- Tows a small optical carriage along a glass rule and at the same time presses its rollers onto the glass.
- Datum: centre of a 3 mm steel ball on the spring's tip, x along the travel. The ball has a 0.94 mm hole, 2 mm deep, facing +x, and rests in a conical seat of the carriage.
- Towing arm: a grooved pad from x 30.6 to 39, with an M2 clamp screw (head 4 mm) at x 33.5, 1.7 mm to the side of the ball's axis.
- The carriage passes 1.0 mm above the axis at x 19.5.
- Push wanted: 1.5 to 2.5 N, at 37° from the glass's normal toward its edge.
- The arm wanders 0.3 mm across the travel; the push should hardly change.
- Along the travel, play or stretch must stay far below 5 µm. Carriage 7.5 g, shaken at 3 g.
- 10,000 a year.

A straight wire is stiff along its length and soft across it, which is what towing and pressing ask for. It is 0.9 mm spring steel 301, bent to shape.

From the clamp to the ball it bends over 32.5 mm, so its stiffness is 3 × 190,000 × 0.0322 / 32.5³ = 0.53 N/mm. An 8° set, 25 mm from the ball, is held straight once fitted. That is 3.5 mm of deflection and 1.9 N. A wander of 0.3 mm changes this by 0.16 N. The stress at the clamp is 1.9 × 32.5 / 0.0716 = 860 MPa, which calls for hard wire.

Along the travel, 0.22 N of shaking stretches it by less than 0.1 µm.

The far end turns back in a hook of 1.7 mm radius with a 5 mm leg. The clamp screw's head bears on both legs, so the wire can't roll and the push keeps its direction. At x 19.5 the wire clears the carriage by 0.55 mm.

The model, in CadQuery:

```python
"""Coupling spring. The ball's centre is at x -6, y 12.8, z 5.4. Its preload holds the set straight."""

import cadquery as cq

WIRE_D = 0.9
HOOK_R = 1.7
HOOK_X = 30.5
HOOK_LEG = 5
BALL_D, BALL_GRIP, BALL_Y, BALL_Z = 3, 2, 12.8, 5.4
TRUCK_X = -6  # the ball's centre


def hook_line(x, short):
    """The spring's centre line from x: its long leg, the bend behind the clamp screw, and the short leg."""
    return (
        cq.Workplane("XY", origin=(0, 0, BALL_Z))
        .moveTo(x, BALL_Y)
        .lineTo(HOOK_X, BALL_Y)
        .threePointArc((HOOK_X + HOOK_R, BALL_Y - HOOK_R), (HOOK_X, BALL_Y - 2 * HOOK_R))
        .lineTo(HOOK_X - short, BALL_Y - 2 * HOOK_R)
        .wire()
    )


start = TRUCK_X + BALL_D / 2 - BALL_GRIP
spring = (
    cq.Workplane("YZ", origin=(start, BALL_Y, BALL_Z))
    .circle(WIRE_D / 2)
    .sweep(hook_line(start, HOOK_LEG))
)

result = spring
```
